Level and rigid, this piece carries the belt drive of a robot carriage. Datum is the reducer's axis, x outward, y along the rail. The reducer has a 50 mm pilot and four M5 on a 70 mm circle. Two idlers on M8 screws stand at x = 1, y = ±53; each takes up to 1.6 kN, 27.5 mm below the piece. Two guide blocks, under 28 mm risers, are centred at x = -46, y = ±48, with M4 threads on 26 x 26 mm. An upright 12 mm plate hangs below at y = 76, its top edge from x = -216 to -72, and pulls with 2.6 kN when an arm hits its stop. That arm slides up and down inward of x = -143. A sheet cover encloses the outer side, and a switch mounts on one end. Stay within y = ±84. A mirror-image carriage needs one too, so 800 a year.

The mirrored carriage can use the same plate turned upside down, provided its faces hold nothing but through holes. So the pilot bore and dowel holes get a lead-in on both faces, and the threads for cover and switch sit in the edges at half thickness.

It is 12 mm 6061 tooling plate, milled and anodised. The idlers' M8 threads use the full 12 mm. The outer edge stands 7 mm beyond the pilot bore, so the cover's middle thread, drawn 8 mm deep, opens into the bore. It does so 4 mm below the face, clear of the reducer's 3 mm pilot, and needs only deburring.

A tongue at one end reaches in over the upright plate, which hangs from it by three M6 screws and two dowels. Its root is about 42 mm wide. With the pull taken at the middle screw, 36 mm away, the stress is 2,600 x 36 / (42 x 12² / 6) = 93 MPa, well under the alloy's yield of about 240 MPa.

Plain 4.5 mm holes let long M4 screws pass through plate and risers into the guide blocks.

The model, in build123d:

```python
"""Drive plate. Has through holes only in its faces, so that the mirror-image carriage takes it upside down.

The origin is level with the guide blocks' tops: the reducer's axis stands at x = 176, y = 0, and the plate lies from z = 28 to 40.
"""

import math
from collections import namedtuple
from build123d import *

RIGHT = (1, 0, 0)
LEFT = (-1, 0, 0)
BACK = (0, 1, 0)
UP = (0, 0, 1)
DOWN = (0, 0, -1)
ORIGIN = [(0, 0, 0)]


def pair(half, middle=0):
    return (middle - half, middle + half)


def grid(xs, ys, zs):
    """Every point that the given values, or tuples of values, combine to."""
    xs, ys, zs = [v if isinstance(v, (tuple, list, range)) else (v,) for v in (xs, ys, zs)]
    return [(x, y, z) for x in xs for y in ys for z in zs]


COVER = 1.52
STOUT = 3.42
SLAB = 12  # machined aluminium plates
PITCH = {3: 0.5, 4: 0.7, 5: 0.8, 6: 1, 8: 1.25, 12: 1.75}
CORE = {3: 2.5, 4: 3.3, 5: 4.2, 6: 5, 8: 6.8, 12: 10.2}
CLEAR = {3: 3.4, 4: 4.5, 5: 5.5, 6: 6.6, 8: 9, 12: 13.5}
LEAD_IN = 0.5
SMALL_DOWEL = 5
DOWEL_PLAY = 0.03
Guide = namedtuple("Guide", "rail_w rail_h waist screw hole head sink high gap wide long steel along across deep")
GUIDE_15 = Guide(15, 15, 11, 4, 4.5, 7.5, 5.3, 28, 4.3, 34, 61.4, 39.4, 26, 26, 5)
BELT_BACK = 0.9
BELT_W = 25
Size = namedtuple("Size", "square pilot circle shaft key barrel reducer shoulder")  # servo flange
SIZE_60 = Size(60, 50, 70, 14, 5, 64, 102, 24.5)
IDLER_D = 50
IDLER_PITCH_R = IDLER_D / 2 + BELT_BACK
Drive = namedtuple("Drive", "size watts motor brake ratio rpm teeth belt offset span")  # offset: pulley to belt; span: pulley to idler
X_DRIVE = Drive(SIZE_60, 400, 111, False, 5, 3000, 30, BELT_W, 24.9, 53)
MEMBER_X = 130
MEMBER_W = 40
FRAME_HALF = MEMBER_X + MEMBER_W / 2
X_BELT_X = FRAME_HALF + 2 - BELT_BACK
CARRIAGE_HALF = 84
X_BLOCK_Y = pair(48)
RISER_H = 28
DECK_X, DECK_HALF, DECK_TOP = (108, 208), CARRIAGE_HALF - COVER, RISER_H + SLAB
DECK_MID = RISER_H + SLAB / 2
X_DRIVE_X = X_BELT_X + X_DRIVE.offset
X_COVER_SCREWS = grid(DECK_X[1] + COVER, (-60, 0, 60), DECK_MID)
X_COVER_END_SCREW = [(163, -CARRIAGE_HALF, DECK_MID)]
X_SENSOR_PLATE_SCREWS = grid((116, 128), -DECK_HALF - STOUT, DECK_MID)
ARM_D = 30
ARM_Y = 27
CROSS_Y = ARM_Y + ARM_D / 2 + GUIDE_15.high + SLAB / 2
CROSS_TOP_SCREWS, CROSS_TOP_DOWELS = grid((48, 72, 96), CROSS_Y, DECK_TOP), grid((60, 84), CROSS_Y, RISER_H)


def outline(corners):
    """A polygon; a third value rounds that corner."""
    with BuildSketch() as sketch:
        Polygon(*[c[:2] for c in corners], align=None)
        for c in corners:
            if len(c) > 2 and c[2]:
                fillet(sketch.vertices().sort_by_distance((c[0], c[1], 0))[0], c[2])
    return sketch.sketch


def prism(axis, span, profile, mode=Mode.ADD):
    """A sketch, or a list of corners in the other two coordinates, extruded along x, y or z."""
    plane, way = {"x": (Plane.YZ, RIGHT), "y": (Plane.XZ, BACK), "z": (Plane.XY, UP)}[axis]
    sketch = outline(profile) if isinstance(profile, list) else profile
    extrude(Pos(Vector(way) * min(span)) * (plane * sketch), abs(span[1] - span[0]), dir=way, mode=mode)


def facing(point, way, x=None):
    """The place at a point whose z axis lies along way."""
    return Plane(point, x_dir=x, z_dir=way).location


def post(points, way, d, length, mode=Mode.ADD):
    with Locations(*[facing(p, way) for p in points]):
        Cylinder(d / 2, length, align=(Align.CENTER, Align.CENTER, Align.MIN), mode=mode)


def drill(points, way, d, depth):
    post(points, way, d, depth, Mode.SUBTRACT)


def tap(points, way, m, depth):
    """Threads of a given depth, with the core hole three pitches deeper."""
    drill(points, way, m, depth)
    drill(points, way, CORE[m], depth + 3 * PITCH[m])


def lead_in(points, way, d):
    with Locations(*[facing(p, way) for p in points]):
        Cone(d / 2 + LEAD_IN, d / 2 - LEAD_IN, 2 * LEAD_IN, align=(Align.CENTER, Align.CENTER, Align.MIN), mode=Mode.SUBTRACT)


def dowel_holes(points, way, d, depth):
    """Holes that slip over dowels."""
    drill(points, way, d + DOWEL_PLAY, depth)
    lead_in(points, way, d + DOWEL_PLAY)


def on(place, points):
    """Points of a piece, seen from the piece that it is placed on."""
    return [tuple((place * Pos(p)).position) for p in points]


def shifted(points, x=0, y=0, z=0):
    return on(Pos(x, y, z), points)


X_UNIT = facing((X_DRIVE_X, 0, DECK_TOP), DOWN, BACK)


def block_holes(guide, z=0):
    return grid(pair(guide.along / 2), pair(guide.across / 2), z)


def flange_holes(size, z=0):
    corner = pair(size.circle / 2 * math.cos(math.radians(45)))
    return grid(corner, corner, z)


def idler_points(drive, z=0):
    return grid(pair(drive.span), IDLER_PITCH_R - drive.offset, z)


def drive_seat(unit, drive):
    """Pilot bore, flange holes and idler threads in the plate that carries a reducer."""
    way = Plane(unit).z_dir
    drill(on(unit, ORIGIN), way, drive.size.pilot, SLAB)
    for z, inward in ((0, way), (SLAB, -way)):
        lead_in(on(unit, [(0, 0, z)]), inward, drive.size.pilot)
    drill(on(unit, flange_holes(drive.size)), way, CLEAR[5], SLAB)
    drill(on(unit, idler_points(drive)), way, 8, SLAB)


def x_block_screws(x, z):
    return [q for y in X_BLOCK_Y for q in shifted(block_holes(GUIDE_15, z), x, y)]


left, right = DECK_X
corners = [(left, -DECK_HALF, 2), (right, -DECK_HALF, 3), (right, DECK_HALF, 3), (38, DECK_HALF, 3), (38, 66, 3), (62, 66, 10), (left, 40, 10)]
with BuildPart() as p:
    prism("z", (RISER_H, DECK_TOP), corners)
    drive_seat(X_UNIT, X_DRIVE)
    drill(x_block_screws(MEMBER_X, DECK_TOP), DOWN, CLEAR[4], SLAB)
    drill(CROSS_TOP_SCREWS, DOWN, CLEAR[6], SLAB)
    for z, way in ((0, UP), (SLAB, DOWN)):
        dowel_holes(shifted(CROSS_TOP_DOWELS, z=z), way, SMALL_DOWEL, SLAB)
    tap(shifted(X_COVER_SCREWS, -COVER), LEFT, 4, 8)
    tap(shifted(X_COVER_END_SCREW, y=COVER) + shifted(X_SENSOR_PLATE_SCREWS, y=STOUT), BACK, 4, 9)

result = p.part
```
